Eight small pivots in each switch carry or guide flat levers, or work as driving pins. One part should serve all eight places, so 2,000 switches take 16,000 a year.

Each is fixed for good in a 3 mm steel plate, through a 6.1 mm hole countersunk at 90 degrees to 8.1 mm on the far side. Nothing may stand proud there: some of these plates lie flat on a wall, and others turn 0.2 mm from their neighbour.

On the near side sits one 3 mm steel lever, with an 8.3 mm hole or an 8.6 mm wide slot. It must stay on, and must turn freely after the pivot is fixed. The next part beyond it can be as near as 9 mm to the plate.

The worst steady load is the main spring's, across the pin in the middle of the lever: 14 N/mm x 34 mm = 480 N. One driving pin is also struck each time the switch opens: the spring throws the pin's plate round freely, and has eased from 34 to 31 mm when the pin meets the end of its lever's slot. That blow carries 14 / 2 x (34² - 31²) = 1,365 N mm. The pivots are greased and work indoors.

At 16,000 a year, and with a tail that has to be upset in place, this is a cold-headed shoulder rivet. C10C is soft enough to head and then to spread into the countersink. It is zinc plated.

The shoulder is 8 mm in diameter and 3.5 mm long. It rests on the plate with a ledge 0.95 mm wide, so upsetting clamps the plate only and the 3 mm lever keeps 0.5 mm of play. A plain rivet would pinch the lever.

The head is 14 mm across and 2 mm thick. It overlaps an 8.6 mm slot by 2.7 mm on each side, and ends 5.5 mm above the plate.

The tail is headed 6.0 mm in diameter and 3.4 mm long, so that it enters the hole. Once set, it fills the hole's 6.1 mm and spreads to 8.1 mm over its last millimetre, flush with the plate. It is the weakest section: 480 N at 1.75 mm gives 840 / 22.3 = 38 MPa in bending, and 480 / 29.2 = 16 MPa in shear.

The struck pin is not shown to hold. If pin, lever and plates together give 1 mm per 10,000 N, which is a guess, the blow peaks at √(2 x 1,365 x 10,000) = 5,200 N. That is 9,100 / 22.3 = 410 MPa in bending, and headed C10C yields at about 300 MPa. Before the rivet is ordered for that place, it must be run there through the switch's full number of operations. If its tail bends or works loose, that one pin needs a 10 mm shoulder and an 8.1 mm tail, which bring the stress down to 9,100 / 52.2 = 170 MPa, and its slot must then be 10.6 mm wide.

The model, in CadQuery:

```python
"""Short rivet, drawn with its tail already set in the plate."""

import cadquery as cq

PLATE = 3
PIN = 8
SHORT = PLATE + 0.5
HEAD_RIM = 3
HEAD_T = 2
TAIL_STEP = 1.9


def rivet_top(shoulder, d):
    r, head = d / 2, d / 2 + HEAD_RIM
    return [(r, 0), (r, shoulder), (head, shoulder), (head, shoulder + HEAD_T), (0, shoulder + HEAD_T)]


shoulder = SHORT
d = PIN

r = (d - TAIL_STEP) / 2
result = (
    cq.Workplane("XZ")
    .polyline([(0, -PLATE), (r + 1, -PLATE), (r, 1 - PLATE), (r, 0), *rivet_top(shoulder, d)])
    .close()
    .revolve(360, (0, 0, 0), (0, 1, 0))
)
```
